Design the fixed pin on which a drone's arm folds. One serves each of four arms, so 400,000 a year. Heights are from the underside of the arm's knuckle, which is 10 mm high.

The frame above has a 5.7 mm hole, and at 11.7 a seat 7.0 mm round with two flats 5.72 apart. The flats run along the arm's direction at mid-fold. Below, a bush with a 3.12 mm bore reaches from 0 down to -1.9; an M1.6 x 0.35 screw enters there and ends at +1.1. The knuckle's floor, 0 to 0.9, has the same bore.

Above its floor the knuckle is bored out, 5.59 mm wide at 8.8 and 5.61 at its top. In this bore a keyed cam, 5.4 mm across, turns with the arm and is pressed up by 32 N, or 55 N at mid-fold. It has two teeth 1.3 high. From each tooth's middle the crest falls 0.28 by 23 degrees, then the flank runs out by 49. At either end of a front arm's fold its tips reach 9.65; at mid-fold, crest on crest, it has sunk 0.84. The pin must give it a face to work against. The rotor lifts 1.7 N at 86 mm from the axis.

The cam needs a fixed face, and something must stop that face from turning. I make pin, face and keyed head one piece, so no joint has to carry the torque. Toothed ramps on a stepped pin would be slow to machine 400,000 times, so it is metal injection moulded in 420 stainless, then drilled, tapped and hardened against wear.

The ramps copy the cam's teeth, upside down. They are 5.5 mm across, which leaves 0.09 in the knuckle's bore and 0.2 in the frame's hole. Their crests reach down to 8.8, where the cam's tips stand at mid-fold, and lie in line with the head's flats. The head is 6.8 mm round, 5.6 across flats and 1.3 thick.

The shank is 3 mm, to run in the 3.12 bores. It is cored from the top, about 3.7 mm wide through the head down to 10.9; below that a 1.6 mm hole leaves a 0.7 mm wall. This saves weight and evens out the section for sintering. If the shank took the whole tilting moment of the arm, 1.7 × 86 = 146 N mm over 2.44 mm³ gives 60 MPa, little for hardened steel. The thread is 3.8 mm deep, of which the screw uses 3.

CAD program (CadQuery, mm):

```python
"""Hinge pin. Pin and fixed cam in one; its flange is keyed in the frame"""

import cadquery as cq

FRONT = dict(hinge=(33.1, 30, 42.4), sweep=-17.1, fold=106.5, reach=86.2, drop=-6.4, side=1, seam=17, slant=32, foot=False, spin=-111.7, park=72)
PIN_D = 3
PIN_END = -1.9
PIN_HEAD = 11.7
PIN_FLANGE_D = 6.8
PIN_FLANGE = 1.3
PIN_FLATS = 5.6
CAM_D = 5.5
CAM_RISE = 1.3
CAM_BASE = 1.1
CAM_LOBES = 2
CAM_RIDGE, CAM_SHOULDER, CAM_FALL, CAM_FOOT = 0.5, 23, 0.28, 49  # degrees from a tooth's middle, and how far its crest falls
KNUCKLE_FLOOR, HINGE_SPRING = 0.9, (5.2, 0.9, 6.35, 7.5, 3)  # spring: outside, wire, fitted, free, coils
CAM_Z = KNUCKLE_FLOOR + HINGE_SPRING[2]


def turned(profile):
    """A solid of revolution about z through (radius, z)."""
    return cq.Workplane("XZ").polyline(profile).close().revolve(360, (0, 0, 0), (0, 1, 0))


def ramps(diameter, bore, base, lobes, falling):
    """A ring on z = 0 with teeth whose helical flanks fall through (degrees from the middle, height)."""
    pitch, inner, outer = 360 / lobes, bore / 2 - 0.3, diameter / 2 + 0.3
    stations = [*falling, (pitch / 2, 0), *((pitch - angle, height) for angle, height in reversed(falling))]

    def radial(angle, height):
        corners = [(inner, 0, 0), (outer, 0, 0), (outer, 0, base + height), (inner, 0, base + height)]
        return cq.Wire.makePolygon(corners, close=True).rotate(cq.Vector(0, 0, 0), cq.Vector(0, 0, 1), angle)

    lobe = cq.Workplane(obj=cq.Solid.makeLoft([radial(*station) for station in stations], True))
    teeth = lobe
    for k in range(1, lobes):
        teeth = teeth.union(lobe.rotate((0, 0, 0), (0, 0, 1), k * pitch))
    ring = (
        cq.Workplane("XY")
        .workplane(offset=-1)
        .circle(diameter / 2)
        .circle(bore / 2)
        .extrude(base + falling[0][1] + 2)
    )
    return teeth.intersect(ring)


def cam_ramps(diameter, bore, base):
    """A hinge cam's teeth: a gentle crest, then a steep flank."""
    profile = [(CAM_RIDGE, CAM_RISE), (CAM_SHOULDER, CAM_RISE - CAM_FALL), (CAM_FOOT, 0)]
    flank = [
        (a + (b - a) * k / 3, v0 + (v1 - v0) * k / 3)
        for (a, v0), (b, v1) in zip(profile, profile[1:])
        for k in range(3)
    ]
    return ramps(diameter, bore, base, CAM_LOBES, [(0, CAM_RISE), *flank, (CAM_FOOT, 0)])


def cam_lift(arm):
    """How far the cam sinks on its way over the pin's teeth. At either stop it stands part way down a flank, and so presses on."""
    return 2 * CAM_FALL + (abs(arm["fold"]) / 2 - 2 * CAM_SHOULDER) * (CAM_RISE - CAM_FALL) / (CAM_FOOT - CAM_SHOULDER)


CAM_CREST = CAM_Z + CAM_BASE + CAM_RISE - cam_lift(FRONT)  # the lowest point of the pin's ramps


def pin_core():
    top, r = PIN_HEAD + PIN_FLANGE + 0.5, PIN_D / 2 - 0.7
    shoulder = CAM_CREST + CAM_RISE + 0.8
    return turned([(0, top), (0, PIN_END + 6.6), (r - 0.1, PIN_END + 6.6), (r, shoulder), (r + 1, shoulder), (r + 1.1, top)])


cam = (
    cam_ramps(CAM_D, PIN_D - 0.2, PIN_HEAD + 0.2 - CAM_CREST - CAM_RISE)
    .rotate((0, 0, 0), (1, 0, 0), 180)
    .translate((0, 0, PIN_HEAD + 0.2))
)
flange = (
    cq.Workplane("XY", origin=(0, 0, PIN_HEAD))
    .circle(PIN_FLANGE_D / 2)
    .extrude(PIN_FLANGE)
    .intersect(cq.Workplane("XY", origin=(0, 0, PIN_HEAD)).rect(10, PIN_FLATS).extrude(PIN_FLANGE))
)
shaft = turned([(0, PIN_END), (PIN_D / 2 - 0.3, PIN_END), (PIN_D / 2, PIN_END + 0.3), (PIN_D / 2, PIN_HEAD + 0.5), (0, PIN_HEAD + 0.5)])
thread = turned([(0, PIN_END - 1), (0.8, PIN_END - 1), (0.8, PIN_END + 3.8), (0.625, PIN_END + 3.8), (0.625, PIN_END + 5), (0, PIN_END + 5.37)])  # M1.6

result = cam.union(flange).union(shaft).cut(thread).cut(pin_core())
```
